The oil port of a shear cylinder lies hidden behind its mounting plate. This fitting brings it outside. Distances run outward from the port's flat seat on the barrel.

- Port: G3/4, 17.5 mm of full thread, sealed by a bonded washer 27.3 x 32.5 x 1.25 that needs centring.
- Plate: from 11.5 to 33 mm, with a 40 mm hole in line with the port.
- Outer end: takes a bought adapter with a G3/4 stud 16 mm long and the same washer. It must lie beyond the plate, and no further than 60 mm.
- Tightened to 150 Nm by a spanner outside the plate.
- 210 bar, pulsing; 27 l/min through a bore of at least 15 mm.
- 200 a year, in a dusty workshop.

With a spanner hexagon at one end and threads at both, this is bar work: 34 mm hexagon in free-cutting 11SMnPb30, turned and blackened.

The body is 48 mm long and 32 mm across, so it passes the plate's hole with 4 mm all round. The hexagon is the last 9 mm and starts 7 mm outside the plate.

The thinnest wall, 2.8 mm, lies over the inner G3/4 thread. At 210 bar its hoop stress is 21 × (16² + 13.2²) / (16² − 13.2²), or about 111 N/mm².

The 16 mm bore passes 27 l/min at 2.2 m/s. The stud is 16 mm long, within the port's full thread. Behind its thread is a relief, then a short ramp that lifts the bonded washer onto a 1 mm land, which centres it. Both end faces are flat for the washers.

The part in OpenSCAD (millimetres):

```openscad
// Port neck. z runs outward from the shoulder behind the stud, which the washer holds 1.25 mm off the port's seat.

$fn = 96;

EDGE = 1;
PORT_DEPTH = 25;
G34 = 26.44;
G34_DRILL = 24.5;
PORT_TAP = 22;
NECK_D = 32;
NECK_L = 48;
NECK_AF = 34;
NECK_HEX = 9;
OIL_D = 16;  // ISO 1179 studs
STUD_L = 16;
UNDERCUT_D = 23.6;
UNDERCUT_L = 3;
SEAL_LAND = 1;  // a ramp leads the bonded seal up onto the land that centres it

eps = 0.01;

// Spanner hexagon with its corners turned off at 30 degrees.
module hexagon(af, z, length) {
    flat = af / 2 - EDGE / 2;
    corner = af * 0.6;
    drop = (corner - flat) * tan(30);
    translate([0, 0, z])
        intersection() {
            linear_extrude(height = length)
                circle(r = af / 2 / cos(30), $fn = 6);
            rotate_extrude()
                polygon([
                    [0, 0], [flat, 0], [corner, drop],
                    [corner, length - drop], [flat, length], [0, length]
                ]);
        }
}

undercut = UNDERCUT_D / 2;
major = G34 / 2;
thread_end = -SEAL_LAND - UNDERCUT_L;

module neck() {
    difference() {
        union() {
            rotate_extrude()
                polygon([
                    [0, -STUD_L],
                    [undercut, -STUD_L],
                    [major, major - undercut - STUD_L],
                    [major, thread_end],
                    [undercut, thread_end],
                    [undercut, undercut - major - SEAL_LAND],
                    [major, -SEAL_LAND],
                    [major, 0],
                    [NECK_D / 2, 0],
                    [NECK_D / 2, NECK_L],
                    [0, NECK_L]
                ]);
            hexagon(NECK_AF, NECK_L - NECK_HEX, NECK_HEX);
        }
        translate([0, 0, -STUD_L - eps])
            cylinder(d = OIL_D, h = STUD_L + NECK_L + 2 * eps);
        translate([0, 0, NECK_L - PORT_DEPTH])
            cylinder(d = G34_DRILL, h = PORT_DEPTH + eps);
        translate([0, 0, NECK_L - PORT_TAP])
            cylinder(d = G34, h = PORT_TAP + eps);
    }
}

neck();
```
